This ring is the fixed base of a barn door for an outdoor stage lamp. The rest of the door, about 0.7 kg, turns on it. Datum: the beam axis and the lamp's flat bezel.

- Lamp: four M4 holes on a 204 mm circle, at 45° to the main axes. The bezel is flat from 175 to 220 mm diameter.
- At each M4 hole: a self-clinching captive screw, needing a 6.4 mm hole, +0.08.
- On the main axes, on a 192 mm circle: four self-clinching standoffs, needing 4.2 mm holes, +0.08. Both kinds need sheet of 1 mm or more.
- Round each standoff: a glide with an 11 mm flange, fully supported.
- Outside each standoff: a clip's tab, 24 mm wide, its inner face 102.15 mm from the axis. It needs a straight edge to key on, with 0.15 mm of play.
- Load: 7 N pull on each standoff; 10 N knocks on the flaps.
- Rain. 2,000 a year.

The ring is flat, so I cut it by laser from 1.5 mm DC01 steel, which is above the 1 mm that the clinched parts need. A laser won't reliably hold +0.08 on their holes, so these are drilled in a jig. Powder coat keeps out the rain, with the clinch seats masked.

The bore is 178 mm. It clears the 175 mm start of the bezel's flat, and leaves 1.5 mm of ring inside each glide's flange.

The outline is a 207 mm round with four flats, 204 mm across. Each flat is 35 mm long, enough for the 24 mm tab, and when bare leaves it the 0.15 mm of play. But powder adds about 0.07 mm to each flat, which leaves only 0.08 mm, so the ring as drawn misses this need. RING_FLATS must change to 203.86 mm, to measure 204 mm when coated. The lamp's holes lie at a radius of 102 mm and would break out of this round, so four ears of 7 mm radius surround them. That leaves 3.8 mm of steel outside each hole. The ears reach 218 mm across, within the bezel.

The model, in FreeCAD:

```python
"""Mounting ring. z points along the beam, away from the lamp; z = 0 is the front face, and the back, at -RING_T, lies on the bezel."""

from math import cos, radians, sin

import FreeCAD as App
import Part
from FreeCAD import Vector

RING_D = 207
RING_FLATS = 204  # across the four flats that key the clips
RING_BORE_D = 178
RING_T = 1.5
LAMP_PCD = 204  # mates with the lamp's bezel, which has four holes M4 x 0.7
EAR_R = 7
CLIP_PCD = 192
STANDOFF_D = 4.2
FERRULE_HOLE = 6.4


def square_plate(side):
    return Part.makeBox(side, side, RING_T, Vector(-side / 2, -side / 2, -RING_T))


def disc(d, x=0, y=0):
    return Part.makeCylinder(d / 2, RING_T, Vector(x, y, -RING_T))


def polar_discs(d, pcd, start):
    angles = [radians(start + 90 * i) for i in range(4)]
    return [disc(d, pcd / 2 * cos(a), pcd / 2 * sin(a)) for a in angles]


def ring_outline():
    """The ears are the rounded corners of a square that stand out of the round."""
    square = LAMP_PCD * cos(radians(45)) + 2 * EAR_R
    flats = square_plate(RING_FLATS)
    ears = square_plate(square)
    upright = [e for e in ears.Edges if e.BoundBox.ZLength > RING_T / 2]
    ears = ears.makeFillet(EAR_R, upright)
    return disc(RING_D).common(flats).fuse(ears).removeSplitter()


holes = [disc(RING_BORE_D)]
holes += polar_discs(FERRULE_HOLE, LAMP_PCD, 45)
holes += polar_discs(STANDOFF_D, CLIP_PCD, 0)

ring = ring_outline().cut(holes)

result = ring
Part.show(result)
```
